- Closes the parachute's bay in the roof of a 30 kg unmanned aeroplane. When released it is thrown upward. A short tie from its backbone keeps it on the pilot chute, which carries it clear of the engine, so it must be light.
- Datum: x aft from the nose, z up from the belly, in mm.
- The opening, seen from the side, has corners at (556, 324), (591, 291), (829, 353) and (829, 410). The two lower corners are rounded by 16 and 20.
- The fuselage is 170 wide there, with shoulders of radius 32. Its roof rises from z 310 at x 565 to 380 at x 820. The cover continues that surface.
- A backbone lies under the cover and takes the hinge's load and the push of two springs (50 N from the pilot chute's, 20 N from the ejector's). It has 1.8 mm pilot holes on the centre line at x 607, 700 and 818, and at x 818, 43 to either side.
- Webbing 1.2 thick leaves through the rear seam.
- Rain, sun, petrol vapour; 120 a year.

The cover has to match a doubly curved roof, weigh little and survive being thrown open. I thermoform it from PC-ABS with a 2.4 mm wall, trim it on a router and paint it inside and out with petrol-proof polyurethane, because petrol crazes bare PC-ABS under stress.

It ends on the rounded shoulders, so it is a shallow shell that leaves its mould easily. Where the sides run on downward in the mould they widen by 1.5°.

The gap to the opening is about 0.8 mm at the front and along the sides. At the rear it is 1.5 mm, because the 1.2 mm webbing must pass there without being pinched.

The backbone carries the springs and hooks, so the shell needs no ribs of its own. Five 2.4 mm holes take 2.2 mm tapping screws into the backbone. Three of them stand in a row across the rear, where the hinge load enters.

CAD program (build123d, mm):

```python
"""Parachute cover."""

import math
from functools import cache
from build123d import *

SEAM = 0.8  # gap round a hatch
SMALL_HOLE = 2.4
HALF_WIDTH, KEEL, NOSE_FLOOR, CORNER = 85, 2, 45, 32
POD_WALL = 2.4
DRAFT, RIDGE = 1.5, 4  # top and keel fall away from the seam, so that each half leaves its mould
POD_ROWS = (
    (3, 23, 131, 155, 9), (5, 30, 121, 164, 13), (11, 39, 108, 173, 18), (21, 48, 95, 182, 22), (35, 56, 80, 191, 25),
    (55, 64, 65, 203, 27), (80, 70, 54, 217, 29), (120, 75, 47, 235, 31), (175, 79, NOSE_FLOOR, 254, CORNER),
    (240, 82, NOSE_FLOOR, 271, CORNER), (310, 84, NOSE_FLOOR, 284, CORNER), (380, HALF_WIDTH, 44, 293, CORNER),
    (420, HALF_WIDTH, 41, 297, CORNER), (445, HALF_WIDTH, 30, 299, CORNER), (470, HALF_WIDTH, 14, 301, CORNER),
    (495, HALF_WIDTH, 4, 303, CORNER), (525, HALF_WIDTH, KEEL, 305, CORNER), (565, HALF_WIDTH, KEEL, 310, CORNER),
    (607, HALF_WIDTH, KEEL, 320, CORNER), (655, HALF_WIDTH, KEEL, 336, CORNER), (705, HALF_WIDTH, KEEL, 353, CORNER),
    (760, HALF_WIDTH, KEEL, 369, CORNER), (820, HALF_WIDTH, KEEL, 380, CORNER), (880, HALF_WIDTH, KEEL, 385, CORNER),
    (950, HALF_WIDTH, KEEL, 389, CORNER), (1000, HALF_WIDTH, KEEL, 392, CORNER), (1045, HALF_WIDTH, KEEL, 393, CORNER),
    (1100, 83, KEEL, 393, CORNER), (1150, 75, KEEL, 393, CORNER), (1195, 58, 3, 393, 30), (1225, 41, 8, 393, 26),
    (1245, 26, 15, 393, 19), (1257, 15, 21, 393, 12), (1263, 9, 25, 393, 7), (1265, 6, 27, 393, 4))
NOSE_SEAM = 508
POD_END = 1023
OVERRUN = 20  # a mould runs on past an open end
COVER = ((556, 324, 0), (591, 291, 16), (829, 353, 20), (829, 410, 0))
COVER_PLAY = 0.7  # further gap at the cover's rear edge, through which the riser passes
COVER_LID = (*COVER[:2], *((x - COVER_PLAY, z, radius) for x, z, radius in COVER[2:]))
COVER_SCREWS = [(607, 0), (700, 0), (818, -43), (818, 0), (818, 43)]
LATCH_L = 38
LATCH_W = 14


def at(point, z_dir, x_dir=None):
    return Plane(origin=point, x_dir=x_dir, z_dir=z_dir).location


def station(y):
    """The plane across the span at y; it is extruded toward -y."""
    return Plane.XZ.offset(-y)


def faired(column, x):
    """A column of POD_ROWS at x, on a curve that never overshoots its rows."""
    xs, vs = [r[0] for r in POD_ROWS], [r[column] for r in POD_ROWS]
    x = min(max(x, xs[0]), xs[-1])
    k = min(sum(v <= x for v in xs), len(xs) - 1) - 1
    rate = lambda i: (vs[i + 1] - vs[i]) / (xs[i + 1] - xs[i])
    blend = lambda p, q: 2 * p * q / (p + q) if p * q > 0 else 0
    p, q = blend(rate(max(k - 1, 0)), rate(k)), blend(rate(k), rate(min(k + 1, len(xs) - 2)))
    h = xs[k + 1] - xs[k]
    t = (x - xs[k]) / h
    return (1 + 2 * t) * (1 - t) ** 2 * vs[k] + t * (1 - t) ** 2 * h * p + t * t * (3 - 2 * t) * vs[k + 1] + t * t * (t - 1) * h * q


def pod_profile(x, inset=0):
    """Half width, keel, top and corner radius at x, inset under the skin."""
    ring = [(x + inset * math.cos(math.radians(a)), inset * math.sin(math.radians(a))) for a in range(0, 181, 10)]
    return (min(faired(1, u) - d for u, d in ring), max(faired(2, u) + d for u, d in ring),
            min(faired(3, u) - d for u, d in ring), faired(4, x) - inset)


def fall(column, x):
    """How steeply the keel or the top falls away from the seam at x."""
    slope = (faired(column, x + 2) - faired(column, x - 2)) / 4
    return math.tan(math.radians(DRAFT)) * min(math.hypot(1, slope), 4)


def pod_outline(x, half, keel, top, radius, flare=0):
    """The pod's section, drawn flat. With flare its sides widen downward, as they do in a hatch's mould."""
    under, over = fall(2, x), fall(3, x)
    radius = min(radius, half - 1, (top - keel - half * (under + over)) / 2 - 0.5)
    side = [(half + flare * (top - radius - z), z) for z in (keel + half * under, top - half * over)]
    with BuildSketch() as outline:
        Polygon((0, keel), *side, (0, top), *[(-y, z) for y, z in side[::-1]], align=None)
        fillet([v for v in outline.vertices() if abs(v.X) > 0.1], radius)
        for z, slope in ((keel, under), (top, over)):
            fillet(outline.vertices().sort_by_distance((0, z, 0))[0], min(RIDGE, (half - radius) / 3) / slope)
    return outline.sketch


def pod_section(x, *profile):
    return Plane.YZ.offset(x) * pod_outline(x, *profile)


def pod_stations(start, end, inset):
    """The rows' stations and those halfway between them; a closed end moves in by inset."""
    rows = [r[0] for r in POD_ROWS]
    xs = sorted({*rows, *((a + b) / 2 for a, b in zip(rows, rows[1:]) if b - a > 10)})
    xs = [start, *(x for x in xs if start + (5 if start > rows[0] else 0) < x < end - (5 if end < rows[-1] else 0)), end]
    return [x + inset * (max(0, 1 - (x - rows[0]) / 30) - max(0, 1 - (rows[-1] - x) / 30)) for x in xs]


@cache
def nose_body(inset=0):
    with BuildPart() as body:
        loft([pod_section(x, *pod_profile(x, inset)) for x in pod_stations(POD_ROWS[0][0], NOSE_SEAM + OVERRUN, inset)])
    return body.part


@cache
def pod_body(inset=0):
    with BuildPart() as body:
        loft([pod_section(x, *pod_profile(x, inset)) for x in pod_stations(NOSE_SEAM - OVERRUN, POD_ROWS[-1][0], inset)])
    return body.part


def on_skin(start, toward):
    """Where a line meets the pod's skin; z points out of it and x aft."""
    body = nose_body() if start[0] < NOSE_SEAM else pod_body()
    point, normal = min(body.find_intersection_points(Axis(start, toward)), key=lambda hit: (hit[0] - Vector(start)).length)
    return at(point, normal, Vector(1, 0, 0) - normal * normal.X)


@cache
def on_top(x, y):
    return on_skin((x, y, 500), (0, 0, -1))


def tops(points):
    return [on_top(*p) for p in points]


def bores(places, d, depth, above=1):
    """Holes down from the faces at those places."""
    return [place * Solid.make_cylinder(d / 2, depth + above, Plane.XY.offset(-depth)) for place in places]


def hatch_outline(corners, gap=0):
    with BuildSketch() as outline:
        Polygon(*[c[:2] for c in corners], align=None)
        for x, z, radius in corners:
            if radius:
                fillet(outline.vertices().sort_by_distance((x, z, 0))[0], radius)
        if gap:
            offset(amount=-gap, kind=Kind.INTERSECTION)
    return outline.sketch


def drilled(holes):
    return [bore for places, d in holes for bore in bores(places, d, POD_WALL + 1.5, 2)]


def hatch_slope(corners):
    """The angle at which a hatch's long edges rise."""
    (x0, z0, _), (x1, z1, _) = corners[1:3]
    return math.degrees(math.atan2(z1 - z0, x1 - x0))


def latch_slot(corners, x):
    with BuildSketch(Plane(Location(on_top(x, 0).position, (0, -hatch_slope(corners), 0)))) as slot:
        RectangleRounded(LATCH_L + 1, LATCH_W + 0.6, 2)
    return slot.sketch


def hatch_body(corners, inset=0):
    """The pod's shape along a hatch, with draft on its sides"""
    stations = pod_stations(corners[0][0] - 2 * OVERRUN, min(corners[-1][0], POD_END) + OVERRUN, 0)
    with BuildPart() as body:
        loft([pod_section(x, *pod_profile(x, inset), math.tan(math.radians(DRAFT))) for x in stations])
    return body.part


def cover_holes():
    return [(tops(COVER_SCREWS), SMALL_HOLE)]


corners = COVER_LID
holes = cover_holes()
latch_x = None

with BuildPart() as part:
    add(hatch_body(corners))
    add(hatch_body(corners, POD_WALL), mode=Mode.SUBTRACT)
    with BuildSketch(station(100)):
        add(hatch_outline(corners, SEAM))
        Rectangle(2 * (POD_END - SEAM), 1000, mode=Mode.INTERSECT)
    extrude(amount=200, mode=Mode.INTERSECT)
    add(drilled(holes), mode=Mode.SUBTRACT)
    if latch_x:
        extrude(latch_slot(corners, latch_x), amount=8, both=True, mode=Mode.SUBTRACT)

result = part.part
```
